This shaft lifts the cutting arm of a sewer robot: a toothed sector in its middle turns it, and a link on each end follows. Distances are from the middle, the same both ways.

- Sector: 14 mm wide, with a hexagon bore of 16 mm across flats, pressed on.
- Bronze bushes, 15 mm bore, from 7.2 to 31.9 mm. An O-ring of 12 x 1.5 must seal inside each.
- Links: 10 mm thick, from 32 to 42 mm, with hexagon bores of 12 mm, pressed on and held by an M6 screw and washer.
- The links stand 270 degrees round from the sector's centre line.
- The shaft goes in sideways through a 20 mm bore before the second bush.
- Torque 42 N m, 70 at peak, through 59 degrees. Its ends are wet.

Sixty a year; it should not matter which end goes in first.

I put three hexagons on one shaft, so that no key or pin can work loose under a reversing load. The middle one measures 18.5 mm over its corners, and passes the 20 mm bore. The end ones measure 13.9 mm, and pass the bushes.

Turning the links 270 degrees from the sector is the same, for a hexagon, as turning them 30 degrees. Both ends then look alike, and the shaft fits either way round.

The material is 420 stainless, turned, milled, hardened and ground on the 14.97 mm journals, since the ends stand in water. The weakest place is an end hexagon with its M6 thread. Counted as a 12 mm tube and taking all 70 N m alone, it sees about 220 MPa of shear, which hardened 420 bears easily. O-ring grooves 20 mm from the middle lie well inside the bushes. All three hexagons are 0.04 mm oversize for the press, with lead-ins.

The model, in CadQuery:

```python
"""Lift shaft."""

from math import cos, radians
import cadquery as cq

PRESS = 0.04
PITCH = {2: 0.4, 2.5: 0.45, 3: 0.5, 4: 0.7, 5: 0.8, 6: 1, 8: 1.25, 14: 2}
ARM_DROOP = 17
LINK_Y = 32
LINK_T = 10
HEX = 12
SECTOR_W = 14
SECTOR_HEX = 16
LIFT_REST = ARM_DROOP
SHAFT_D = 15
SHAFT_RING_Y = 20
LIFT_SECTOR = LIFT_REST - 90
SHAFT_TAP = 11


def tap(body, face, d, depth):
    """Blind threads, with their tap drill two and a half pitches deeper."""
    pitch = PITCH[d]
    body = body.faces(face).workplane().hole(round((d - pitch) * 20) / 20, depth + 2.5 * pitch)
    return body.faces(face).workplane().hole(d, depth)


def pivot_shaft(shoulder, end, turn):
    """With a hexagon for the sector in its middle, and one at each end that stands at `turn`; all three are press fits, with lead-ins. It goes in either end first."""
    corners = 1 / cos(radians(30))
    r = (SHAFT_D - 0.03) / 2
    r_sector = SECTOR_HEX * corners / 2
    r_end = HEX * corners / 2
    side = [
        (r_sector, SECTOR_W / 2 - 1.5),
        (r_sector - 1.5, SECTOR_W / 2),
        (r, SECTOR_W / 2),
        (r, SHAFT_RING_Y - 1),
        (12.6 / 2, SHAFT_RING_Y - 1),
        (12.6 / 2, SHAFT_RING_Y + 1),
        (r, SHAFT_RING_Y + 1),
        (r, shoulder - 0.4),
        (r - 0.4, shoulder),
        (r_end, shoulder),
        (r_end, end - 1.2),
        (r_end - 1.2, end),
        (0, end),
    ]
    shaft = (
        cq.Workplane("XZ")
        .polyline([(x, -z) for x, z in side[::-1]] + side)
        .close()
        .revolve(360, (0, 0), (0, 1))
    )
    for start, stop, across, angle in (
        (-end, -shoulder, HEX, turn),
        (-SECTOR_W / 2, SECTOR_W / 2, SECTOR_HEX, 0),
        (shoulder, end, HEX, turn),
    ):
        shaft = shaft.cut(
            cq.Workplane("XY")
            .transformed(offset=(0, 0, start), rotate=(0, 0, angle))
            .circle(SHAFT_D)
            .polygon(6, (across + PRESS) * corners)
            .extrude(stop - start)
        )
    for face in ("<Z", ">Z"):
        shaft = tap(shaft, face, 6, SHAFT_TAP)
    return shaft


result = pivot_shaft(LINK_Y, LINK_Y + LINK_T - 0.2, 180 + ARM_DROOP - LIFT_SECTOR)
```
